The rear panel of a tall locker closes four compartments, keeps the column square and holds it to the wall.

Positions are from the rear face, the centreline and the floor.

- Side walls: outer faces 223.7 mm from centre, rear edges 2 mm forward. Holes 10 mm forward at 10, 38, 471, 614, 900, 1,186, 1,329 and 1,786.7 mm up; 6 mm bolt holes at 328 and 1,472 mm.
- Five trays: rear flanges 0.9 mm forward, with 3.5 mm holes 110 mm each side of centre at 38, 471, 900, 1,329 and 1,786.7 mm.
- The body's top surface is at 1,796.7 mm.
- Neighbouring lockers leave 453 mm of width.
- Installers drive 6 mm wall screws with 12 mm washers through the top door, which opens from 1,339 to 1,760 mm.
- A forward pull of 200 N may act 1,800 mm up.
- Floors may be uneven and damp.
- 4,000 a year.

The panel works in shear to keep the column square, and 0.7 mm DC01 steel does that once it is riveted along both edges and to every tray. Its section is constant, so it is punched as coil, roll formed and powder coated.

Both edges turn forward 20 mm and wrap the side walls. At 450 mm overall, the flanges clear the walls by 0.6 mm a side, room for paint and for sliding on. Rivet holes are 3.8 mm, because the sheets behind hold the 3.5 mm ones. The lower edge starts 2 mm up, off uneven flooring; the top ends level with the body.

Two 7 mm holes for the wall screws sit 300 mm apart at 1,700 mm, high in the top doorway where a driver reaches them. The pull puts 200 x 1,800 / 1,700 / 2 = 106 N on each. Round a 12 mm washer that is 106 / (π x 12 x 0.7), about 4 MPa in shear.

The part in CadQuery (millimetres):

```python
"""Back. Its flanges wrap the sides, and its lower edge stays off the floor."""

import cadquery as cq

HEIGHT, WIDTH, DEPTH = 1800, 450, 450
FRAME_T, BODY_T = 0.9, 0.7  # frame and doors; body and shelves
BEND_R = 1  # inside every fold
FLOAT_HOLE = 3.8
FIT = 0.4
JOIN_HOLE = 6
ANCHOR_HOLE, ANCHOR_XS, ANCHOR_Z = 7, (-150, 150), 1700  # for two 6 mm wall screws, in line with the top door's opening
RAIL_INSET = 2
DOORS = 4
PITCH = 429
DOOR_ZS = [HEIGHT / 2 + ((DOORS - 1) / 2 - i) * PITCH for i in range(DOORS)]
BODY_H = HEIGHT - RAIL_INSET - FRAME_T - FIT
BACK_FLANGE = 20
TRAY_H = 20
FOOT_Z, FLOOR_Z, TOP_Z = 10, 38, BODY_H - TRAY_H / 2  # rivet lines
SHELF_ZS = [z - PITCH / 2 for z in DOOR_ZS[:-1]]
TRAY_ZS = [TOP_Z, *SHELF_ZS, FLOOR_Z]
SEAM_ZS = [FOOT_Z, SHELF_ZS[0] - PITCH / 3, SHELF_ZS[-1] + PITCH / 3]
JOIN_ZS = [SHELF_ZS[0] + PITCH / 3, SHELF_ZS[-1] - PITCH / 3]  # inside the top and bottom compartments
REAR_Y = DEPTH - BACK_FLANGE / 2
CROSS_XS = (-110, 110)


def folded_block(width, depth, radius):
    """Upright block from the flanges' free edges, rounded along its two rear edges."""
    return (
        cq.Workplane("XY", origin=(0, -BACK_FLANGE, RAIL_INSET))
        .box(width, depth, BODY_H - RAIL_INSET, centered=(True, False, False))
        .edges("|Z and >Y")
        .fillet(radius)
    )


def seam_holes(y):
    """Rivet and joining holes down a flange that laps a side."""
    return (
        cq.Workplane("YZ")
        .pushPoints([(y, z) for z in TRAY_ZS + SEAM_ZS])
        .circle(FLOAT_HOLE / 2)
        .extrude(WIDTH, both=True)
        .pushPoints([(y, z) for z in JOIN_ZS])
        .circle(JOIN_HOLE / 2)
        .extrude(WIDTH, both=True)
    )


web_holes = (
    cq.Workplane("XZ")
    .pushPoints([(x, z) for x in CROSS_XS for z in TRAY_ZS])
    .circle(FLOAT_HOLE / 2)
    .extrude(BODY_T)
    .pushPoints([(x, ANCHOR_Z) for x in ANCHOR_XS])
    .circle(ANCHOR_HOLE / 2)
    .extrude(BODY_T)
)

back = (
    folded_block(WIDTH, BACK_FLANGE, BEND_R + BODY_T)
    .cut(folded_block(WIDTH - 2 * BODY_T, BACK_FLANGE - BODY_T, BEND_R))
    .cut(seam_holes(REAR_Y - DEPTH))
    .cut(web_holes)
)

result = back
```
